The upright slide of a glue robot is open at its lower end. Close it, and give the slide's front cover something to be screwed to.

Datum: the slide's centre line and rail seat; "ahead" is toward the operator (mm).
- The housing's end is 100 wide and reaches from 5 behind to 38 ahead. It has M4 threads 45 left and right, at 0.5 behind and 33 ahead.
- The cover is a shallow trough, 76 wide inside. Its edges stand at 50 ahead and the inside of its crown at 60. The inner corners are bevelled, from 56 ahead on the flanks to 31 left and right on the crown. It is cut to suit your part, and takes two M3 screws, 15.5 left and right, driven from the front.
- The tool plate passes at 65 ahead.
- Work may pass 23 below the housing's end.

No stop or spring bears on this piece. Glue splashes do reach it. 600 are needed a year.

The piece only closes and holds, so the threads for the cover settle its thickness. An M3 hole in the edge of an 8 mm plate keeps 2.5 on both sides. The same 8 mm swallows the countersunk M4 heads, so nothing hangs below for the work to catch on.

The rear edge stands at 6 behind, 1 past the housing's. Flush with the housing it would come too near the two rear countersinks: they are 8.96 across and would be centred 4.5 from it, which leaves a rim of 0.02 that breaks out. At 6 behind the rim there is 1.02. The thinnest is the 0.52 that all four countersinks keep at the sides, where they are centred 5 from the edge.

The outline joins two shapes. Up to 38 ahead it follows the housing's sides, 100 wide. From there a narrower nose fills the end of the cover up to 60, where the crown bears on it. The nose is 75.4 wide, 0.3 clear of the cover's flanks on each side, and its bevelled corners clear the cover's, so that only the crown sets the cover's height.

Such an outline, with countersinks on one face and threads in an edge, is milled from 6061-T6 plate in two set-ups; the edge threads follow in a jig. Anodising protects it from the glue's splashes.

CAD program (CadQuery, mm):

```python
"""Z bottom cap.

x runs across from the centre line and y ahead from the rail seat; z = 0 lies on the housing's end, and z points down from it.
"""

import cadquery as cq

CLEAR = {3: 3.4, 4: 4.5, 5: 5.5, 6: 6.6, 8: 9}
WEB = 5
COVER_T = 2
COVER_HALF, COVER_H, COVER_FLAT, COVER_SCREW = 40, 12, 28, 15.5
Z_HALF_W = 50
Z_WALL_H = 38
Z_CAP_T = 8
Z_COVER_Z = 50
Z_PORTS = [(y, z) for y in (-45, 45) for z in (-0.5, 33)]


def mirrored(half):
    """A symmetric outline from its right half."""
    return half + [(-x, *rest) for x, *rest in reversed(half) if x]


def nose(low):
    """What fills a cover's end: it bears under the crown, and clears the flanks."""
    edge, crown = COVER_HALF - COVER_T - 0.3, COVER_H - COVER_T
    return [(edge, low), (edge, crown - 4.4, 1), (COVER_FLAT + 2, crown, 4)]


def z_cap(back):
    """Closes the housing and carries the cover; its screws are sunk in the face z = Z_CAP_T."""
    (edge, low), *crown = [(x, Z_COVER_Z + y, *r) for x, y, *r in nose(Z_WALL_H - Z_COVER_Z)]
    # a third number rounds that corner
    outline = mirrored([(Z_HALF_W, back, 1), (Z_HALF_W, Z_WALL_H, 2), (edge, low, 3.2), *crown])
    body = cq.Workplane("XY").polyline([p[:2] for p in outline]).close().extrude(Z_CAP_T)
    for x, y, radius in outline:
        body = body.edges(cq.selectors.NearestToPointSelector((x, y, Z_CAP_T / 2))).fillet(radius)

    body = (
        body.faces(">Z")
        .workplane(origin=(0, 0, Z_CAP_T))
        .pushPoints(Z_PORTS)
        .cskHole(CLEAR[4], 2.24 * 4, 90)
    )
    cover_screws = (
        cq.Workplane("XZ", origin=(0, Z_COVER_Z + COVER_H - COVER_T, Z_CAP_T / 2))
        .pushPoints([(k * COVER_SCREW, 0) for k in (-1, 1)])
        .circle(3 / 2)
        .extrude(10)
    )
    return body.cut(cover_screws)


result = z_cap(-WEB - 1)  # 1 past the housing, so that the rear countersinks keep a rim
```
